On each side of a mobile robot, a rocking arm of 8 mm steel plate carries a drive wheel and a caster, and needs a hub where it turns on a fixed 20 mm shaft. The arm's inner face lies 17.5 mm from the hub's inner end, and the arm has a 34.3 mm hole for it. Two flanged polymer bushes, 23 mm outside and 16 mm long with 30 mm flanges, run on the shaft, one from each end. The arm swings through 9.5 degrees. Because the wheels stand outboard, the hub takes up to 1,000 N across the shaft over bumps and a tilting moment of 30 N m. The yearly need is 60.

The tilting moment decides this part, since it presses the two bushes in opposite directions. At 50 mm long, the hub sets their middles 34 mm apart: 30 / 0.034 = 880 N, plus half of 1,000 N, is 1,380 N on the worse bush. Over 20 × 16 mm that is 4.3 MPa, light for a polymer bush that only rocks. A hub as short as two bushes end to end would double the first figure.

It is turned from S235 bar, because it is welded into a mild steel arm. The outside is 34 mm, a slip fit in the arm's hole, and leaves a 5.5 mm wall round the 23 mm bore. Welding pulls a bore out of round, so it is left small and reamed afterwards. Chamfers of 0.5 mm lead the bushes in.

The model, in FreeCAD:

```python
"""Rocker boss."""

import FreeCAD as App
import Part
from FreeCAD import Vector

BOSS_D, BOSS_L = 34, 50
BUSH_D = 23
LEAD_IN = 0.5

r_in, r_out = BUSH_D / 2, BOSS_D / 2
BOSS_PROFILE = [
    (r_in + LEAD_IN, 0),
    (r_out - LEAD_IN, 0),
    (r_out, LEAD_IN),
    (r_out, BOSS_L - LEAD_IN),
    (r_out - LEAD_IN, BOSS_L),
    (r_in + LEAD_IN, BOSS_L),
    (r_in, BOSS_L - LEAD_IN),
    (r_in, LEAD_IN),
]

points = [Vector(r, 0, z) for r, z in BOSS_PROFILE]
section = Part.Face(Part.makePolygon(points + points[:1]))

result = section.revolve(Vector(0, 0, 0), Vector(0, 0, 1), 360)
Part.show(result)
```
